Three shafts run inside one another through a robot's forearm. This is the outermost. A belt pulley drives it at the rear, and it drives a pinion at the front.

Positions from the rear face of the rear bearing, forward positive:
- pulley with a 25 mm clamp hub, from -34.5 to 0;
- rear bearing 25 x 37 x 7, from 0 to 7, its outer ring pressed into the forearm;
- front bearing 25 x 42 x 9, from 326.5 to 335.5, its outer ring free to slide;
- pinion with a 24.99 mm bore, pressed on with retaining compound, from 335.5 to 362.

The next shaft turns inside it, 20.64 mm thick between its journals. It runs in a 20 x 22 x 15 bush at each end. An O-ring of 1.2 mm cord keeps the front grease from the bushes.

Torque 25 N m; belt pull 1.2 kN at -13 mm. 100 a year.

Most of the length only has to be hollow and straight, so the shaft starts as precision tube of C45, 28.575 mm outside and 21.575 mm inside. That leaves nearly 0.5 mm round the inner shaft, and only the ends are turned and ground.

Both ends step down to 25 mm, and the steps are the bearings' shoulders. The rear is ground to 24.98 mm, so that bearing and pulley slide on. The front is 25.01 mm, a press fit for bearing and pinion.

Each end is bored to 22 mm for its bush. The front bore is 1.6 mm deeper, for the O-ring.

The thinnest section is 24.98 over 22 mm. There 25 N m gives about 20 MPa of shear. At the rear bearing, over the 21.575 mm bore, the belt pulls 16.5 mm from the bearing's middle and gives about 29 MPa of bending.

The model, in CadQuery:

```python
"""Twist shaft. z runs forward from the elbow's axis; the rear face of the rear bearing lies at z = 280."""

import cadquery as cq

BEARING_GRIP = 0.01
BEARING_PLAY = 0.02
ROOT_U = 280
CUFF_FACE = 680
BULKHEAD = 620
ROLL_U = 715  # the pinions' ends count from here
SHAFT_BEARING, FRONT_BEARING = (25, 37, 7), (25, 42, 9)
REAR_JOURNAL = SHAFT_BEARING[0] - BEARING_PLAY
SHAFT_JOURNAL = FRONT_BEARING[0] + BEARING_GRIP
SHAFT_BEARING_U = BULKHEAD - 13.5
SHAFT_GLAND = 1.6
BEND_BUSH = (20, 22, 15)
ROLL_PLATE_Z = (CUFF_FACE - ROLL_U, -24)
TWIST_PULLEY_U = 256
CLAMP_HUB = 10.5

PINION_ENDS = (SHAFT_BEARING_U + FRONT_BEARING[2] - ROLL_U, -73, -52, ROLL_PLATE_Z[0])  # the three pinions follow each other, 0.2 apart


def rod(diameter, start, end):
    """A cylinder about the z axis."""
    return cq.Workplane("XY", origin=(0, 0, start)).circle(diameter / 2).extrude(end - start)


def drive_shaft(ends, shoulders, lands, bore, bush):
    """A shaft from bright bar or tube, stepped down toward each end; z counts from the elbow."""
    seat, length = bush[1:]
    return (
        rod(lands[0], ends[0], shoulders[0])
        .union(rod(lands[1], shoulders[0], shoulders[1]))
        .union(rod(lands[2], shoulders[1], ends[1]))
        .faces("<Z or >Z").edges().chamfer(0.5)
        .cut(rod(bore, ends[0], ends[1]))
        .cut(rod(seat, ends[0], ends[0] + length))
        .cut(rod(seat, ends[1] - length - SHAFT_GLAND, ends[1]))
        .faces("<Z or >Z").edges(cq.selectors.RadiusNthSelector(0)).chamfer(0.3)
    )


TWIST_SHAFT_ENDS = (TWIST_PULLEY_U - CLAMP_HUB, ROLL_U + PINION_ENDS[1])
result = drive_shaft(TWIST_SHAFT_ENDS, (ROOT_U + SHAFT_BEARING[2], SHAFT_BEARING_U), (REAR_JOURNAL, 28.575, SHAFT_JOURNAL), 21.575, BEND_BUSH)
```
